- Carries heat from the back of a circuit board into a metal cover.
- Gap between the two: 1.15 mm, both faces flat and parallel.
- The cover's raised face is 8.6 x 5.6 mm, with over 1.5 mm of free room all round it; the hot chips lie under its middle.
- Heat: 1.5 W, with at most 10 K lost across the gap.
- It must also press the board onto its supports, so it needs 10 to 30% of squeeze, without loading the board harder than that.
- Case temperature 0 to 70 °C, for the module's whole life.
- One per module, 200,000 a year.

Grease wouldn't press on the board, so the gap gets a soft sheet: ceramic-filled silicone with 5 W/mK.

At 1.5 mm thick it is squeezed by 0.35 to fill 1.15, which is 23%, inside the allowed range with margin on both sides for the gap's scatter.

The sheet is 8 x 5 mm, which leaves 0.3 round it on the raised face for placing. Silicone keeps its volume, so at 1.15 thick the sheet covers 8 x 5 x 1.5 / 1.15 = 52 mm² and bulges by about 0.44 on each side. That is 0.14 past the edge of the raised face, and the free room there takes it. Counting only the 40 mm² as cut, to be on the safe side, its resistance is 0.00115 / (5 x 0.00004) = 5.75 K/W, so 1.5 W costs 8.6 K.

It is cut on a steel-rule die, with 0.5 corners that a bent rule can form.

CAD program (CadQuery, mm):

```python
"""Thermal pad before it is squeezed, its underside at z = 0."""

import cadquery as cq

PAD_SIZE = (8, 5, 1.5)
SHEET_R = 0.5
size = PAD_SIZE
radius = SHEET_R

result = (
    cq.Workplane("XY")
    .box(*size, centered=(True, True, False))
    .edges("|Z")
    .fillet(radius)
)
```
